First link of a console arm, between shoulder and elbow, 210 apart. Datum: shoulder axis and the link's underside.

Shoulder: the link turns on a 16 mm pin in two flanged bushes, 18 outside, flanges 24 x 1. The fork's opening is 39.6 high, flanges and 1.6 mm of play included. A 7 mm dog rises 4.5 into the underside, 19 from the axis, on the side away from the elbow when the arm is in mid-position; it must allow 85° one way and 90° the other.

Elbow: the next link lies on top. Its 16 mm pin is held in this link, drawn down from below by an M6 screw on a 22 x 2 washer and locked by an M5 set screw. An 8 mm stop pin stands up 19 from the elbow axis, towards the shoulder.

A cable duct hangs underneath on two M4 screws, 117 and 185 from the shoulder. With the arm straight, someone leaning on the console bends the link with 100 N m at the shoulder. With the elbow square, the same lean twists the link with about 70 N m and bends it with 36 N m. 60 a year.

Both pivots must be parallel, or the console tilts as it swings. So both eyes are reamed in one set-up, in a single bar of 6061.

The fork leaves 36 mm of height once flanges and play are taken off. At 50 wide, with round ends, the bar would be heavier than the load asks. Two pockets, 38 wide and 28 deep, are milled from below. They leave 6 mm walls under an 8 mm top. That section has a modulus of about 3,500 mm³, so 100 N m gives 29 MPa. Twist is harder on it, as it is open below: its torsion constant is about 12,600 mm⁴, so 70 N m gives about 45 MPa of shear in the 8 mm top. With 10 MPa of bending, that equals about 80 MPa, a third of the 240 MPa at which 6061-T6 yields.

A rib between the pockets takes one M4 thread for the duct; the other lies near the elbow.

The shoulder eye is bored 18 for the bushes. Round it runs a groove 8.5 wide and 7 deep, whose ends are the stops. The elbow eye is 16, with a 23 mm recess below for the draw washer, a hole for the stop pin and an M5 thread in the end.

CAD program (FreeCAD, mm):

```python
"""Upper link."""

import math
import FreeCAD as App
import Part
from FreeCAD import Vector

LINK_L = 210
LINK = 36
LINK_W = 50
SHOULDER_RANGE = (-85, 90)
PIVOT_D = 16
PIVOT_BUSH = (18, 12, 24, 1)
DRAW_SINK = (23, 5.5)
STOP_R, STOP_PIN, STOP_GROOVE = 19, (8, 24), (8.5, 7)
STOP_DOG = (7, 5.25)
LINK_POCKETS, LINK_POCKET = [(68, 76), (151, 44)], (38, 28)
DUCT_HOLES = (117, 185)
PITCH = {3: 0.5, 4: 0.7, 5: 0.8, 6: 1, 8: 1.25, 10: 1.5}
LEAD_IN = 0.5
UP = Vector(0, 0, 1)
DOWN = Vector(0, 0, -1)
RIGHT = Vector(1, 0, 0)


def holes(body, points, way, d, depth):
    """Holes into the face that looks that way."""
    for point in points:
        body = body.cut(Part.makeCylinder(d / 2, depth, Vector(*point), -way))
    return body


def tapped(body, points, way, size, depth):
    """Blind threads, drilled three pitches deeper."""
    body = holes(body, points, way, size, depth)
    return holes(body, points, way, size - PITCH[size], depth + 3 * PITCH[size])


def bored(body, points, way, d, depth):
    """Close holes with a lead-in."""
    body = holes(body, points, way, d, depth)
    for point in points:
        body = body.cut(Part.makeCone(d / 2 + LEAD_IN, d / 2, LEAD_IN, Vector(*point), -way))
    return body


def rounded(length, width, height, radius, x=0, y=0):
    """A block standing on z = 0, with its upright edges rounded."""
    box = Part.makeBox(length, width, height, Vector(x - length / 2, y - width / 2, 0))
    upright = [e for e in box.Edges if e.BoundBox.ZLength > height / 2]
    return box.makeFillet(radius, upright)


def polar(x, r, angle):
    """The point at that radius and angle around (x, 0)."""
    a = math.radians(angle)
    return Vector(x + r * math.cos(a), r * math.sin(a), 0)


def extruded(curves, height):
    """Extrudes a closed chain of curves up from z = 0."""
    wire = Part.Wire([curve.toShape() for curve in curves])
    return Part.Face(wire).extrude(UP * height)


STOP_SEAT = STOP_PIN[0] - 0.03


def link_body():
    r = LINK_W / 2
    a, b = Vector(0, -r, 0), Vector(LINK_L, -r, 0)
    c, d = Vector(LINK_L, r, 0), Vector(0, r, 0)
    body = extruded([
        Part.LineSegment(a, b),
        Part.Arc(b, Vector(LINK_L + r, 0, 0), c),
        Part.LineSegment(c, d),
        Part.Arc(d, Vector(-r, 0, 0), a),
    ], LINK)
    for x, length in LINK_POCKETS:
        body = body.cut(rounded(length, LINK_POCKET[0], LINK_POCKET[1], 7, x))
    return body


def link_eye(body, x, start, end, stop):
    """A bushed eye, with the groove in which a stop of that diameter runs from one angle to the other."""
    play = math.degrees((STOP_GROOVE[0] - stop) / 2 / STOP_R)
    body = bored(body, [(x, 0, LINK)], UP, PIVOT_BUSH[0], LINK)
    first, last = start + play, end - play
    middle = (first + last) / 2
    r = STOP_GROOVE[0] / 2
    inner, outer = STOP_R - r, STOP_R + r
    first_tip = polar(x, STOP_R, first) + polar(0, r, first - 90)
    last_tip = polar(x, STOP_R, last) + polar(0, r, last + 90)
    groove = extruded([
        Part.Arc(polar(x, outer, first), polar(x, outer, middle), polar(x, outer, last)),
        Part.Arc(polar(x, outer, last), last_tip, polar(x, inner, last)),
        Part.Arc(polar(x, inner, last), polar(x, inner, middle), polar(x, inner, first)),
        Part.Arc(polar(x, inner, first), first_tip, polar(x, outer, first)),
    ], STOP_GROOVE[1])
    return body.cut(groove)


part = link_body()
part = link_eye(part, 0, 180 - SHOULDER_RANGE[1], 180 - SHOULDER_RANGE[0], STOP_DOG[0])
part = bored(part, [(LINK_L, 0, LINK)], UP, PIVOT_D, LINK)
part = holes(part, [(LINK_L, 0, 0)], DOWN, *DRAW_SINK)
part = holes(part, [(LINK_L - STOP_R, 0, LINK)], UP, STOP_SEAT, 19)
part = holes(part, [(LINK_L + LINK_W / 2, 0, LINK - 12)], RIGHT, 5, LINK_W / 2)
part = tapped(part, [(x, 0, 0) for x in DUCT_HOLES], DOWN, 4, 11)

result = part
Part.show(result)
```
